Background: a robot's balancer is a tube with strong springs inside, which push a sliding plate toward the rear. In service a rod holds the plate. Before the rod is connected, the plate rests on this part.

Requirements:
- Close the tube's rear end against dust. The tube is 273 mm outside with a 248 mm bore.
- The tube's end face, which is the datum, has six M6 threads, 18 mm deep, on a 260.5 mm circle.
- In service the plate comes within 9.1 mm of the datum, inside the tube, and must not touch.
- Hold 8.8 kN from the plate while the balancer waits for assembly.
- Come off for service of the springs, in a press.
- 40 a year.

The spring load at assembly settles this cap, not the dust. Six M6 screws share 8.8 kN, or 1.5 kN each: 73 MPa on 20.1 mm².

It is a solid turned disc of S355. The flange is 12 mm thick, and a 5 mm plug of 245.5 mm enters the tube with 2.5 mm of play, enough to find the middle by hand. In service the plate passes 9.1 - 5 = 4.1 mm from the plug. Even if only the 11.5 mm of flange under the engraved letters counted, the load spread over the disc would bend it with about 1.24 x 8,800 / (π x 11.5²) = 26 MPa.

There is no hole in the middle, because the rod leaves at the other end. Six 6.6 mm holes are drilled in a jig on the 260.5 mm circle. The rim is 275 mm across, 1 mm proud of the tube all round.

A plain cap would give no warning. If its screws are taken out without a press while the rod isn't connected, the springs throw cap and plate out with 8.8 kN. So its outer face has the words "SPRING LOAD 8.8 kN" and "OPEN ONLY IN A PRESS", engraved 0.5 mm deep in two lines of 10 mm letters, inside the ring of screws. The cap is painted white, and the letters are then filled with black. They stand upright on the mounted balancer.

CAD program (CadQuery, mm):

```python
"""Balancer rear cap."""

import cadquery as cq

CAN_D = 273
CAN_WALL = 12.5
CLEAR = {6: 6.6}

CAN_BORE = CAN_D - 2 * CAN_WALL
THICK, SPIGOT, EDGE = 12, 5, 0.8
WARNING = [(10, "SPRING LOAD 8.8 kN"), (-10, "OPEN ONLY IN A PRESS")]  # height of each line's middle, and its words
FONT_SIZE, ENGRAVED = 14, 0.5  # this size gives capitals about 10 high
ASCENT, LINE = 1901 / 2048 * FONT_SIZE, 2384 / 2048 * FONT_SIZE  # top of a line above its baseline, and its full height


def advance(words):
    """The length that the words take up on a line, with the space at both ends."""
    def right(text):
        return cq.Compound.makeText(text, FONT_SIZE, 1, halign="left", valign="bottom").BoundingBox().xmax
    return right(words + "I") - right("I")


spigot = (
    cq.Workplane("XY")
    .circle((CAN_BORE - 2.5) / 2)
    .extrude(-SPIGOT)
    .faces("<Z")
    .edges()
    .chamfer(EDGE)
)

piece = (
    cq.Workplane("XY")
    .circle((CAN_D + 2) / 2)
    .extrude(THICK)
    .edges("%CIRCLE")
    .chamfer(EDGE)
    .union(spigot)
    .copyWorkplane(cq.Workplane("XY", origin=(0, 0, THICK)))
    .polarArray((CAN_D - CAN_WALL) / 2, 30, 360, 6)
    .hole(CLEAR[6])
)

face = cq.Plane(origin=(0, 0, THICK), xDir=(0, 1, 0), normal=(0, 0, 1))  # +Y runs level on the mounted balancer
for height, words in WARNING:
    engraving = (
        cq.Workplane(face)
        .center(-advance(words) / 2, height + LINE / 2 - ASCENT)
        .text(words, FONT_SIZE, -ENGRAVED, combine=False, halign="left", valign="bottom")
    )
    piece = piece.cut(engraving)

result = piece
```
